The display of a bedside air pump sits behind a smoked lens. One thin layer between lens and case has to make small lamps visible from the side, and it is all that holds the lens. The datum is the centre of the lens; x right, y up.

- Lens: 95 x 107 mm with 11 mm corners, in a recess with 0.3 mm of play all round. For a flush front, at most 0.3 mm is left under it.
- Openings in the case for lit figures, which must stay sharp: 27.4 x 20 mm at (0, 34.5), and 14 x 20 mm at (±26.5, 14).
- Eight signal lamps shine through 2.5 mm holes, and six keys through 7 mm holes. All of these should show as even spots.
- The edges of the figure openings should not be seen through the lens.
- 20,000 a year.

Lamps want scattered light and figures want a clear view, so I use an opal film with windows. It is 0.25 mm thick in all, 0.125 mm of polycarbonate with 0.06 mm of adhesive on each face, which bonds the lens to the case over nearly its whole area and keeps within the 0.3 mm.

The outline is the lens's own, 95 x 107 mm with 11 mm corners, so the two line up edge to edge in the recess. Over lamps and keys the film is whole, and each lights a spot of it that can be seen from any side.

There are three windows: one of 25.4 x 18 mm for the middle pair of figures and two of 12 x 18 mm. Each is 1 mm smaller all round than the opening behind it, so the film covers the moulded edge. A flat shape with plain windows is one stroke of a steel-rule die.

CAD program (OpenSCAD, mm):

```openscad
// Diffuser. Opal film, adhesive on both sides. Each lamp lights a spot of it, which shows from any side; the figures are seen through windows.

$fn = 96;

LENS_W = 95;
LENS_H = 107;
LENS_R = 11;
FIGURES = [[-6.7, 34.5], [6.7, 34.5], [-26.5, 14], [26.5, 14]];  // the minutes, and the levels for opening and closing
FIGURE_W = 14;
FIGURE_H = 20;
FILM_T = 0.25;  // the opal film under the lens
FILM_LAP = 1;   // how far it reaches into the figures' windows

module lens_outline() {
    offset(r = LENS_R)
        square([LENS_W - 2 * LENS_R, LENS_H - 2 * LENS_R], center = true);
}

module figure_windows() {
    for (p = FIGURES)
        translate(p)
            square([FIGURE_W, FIGURE_H], center = true);
}

module film() {
    linear_extrude(height = FILM_T)
        difference() {
            lens_outline();
            offset(delta = -FILM_LAP)
                figure_windows();
        }
}

film();
```
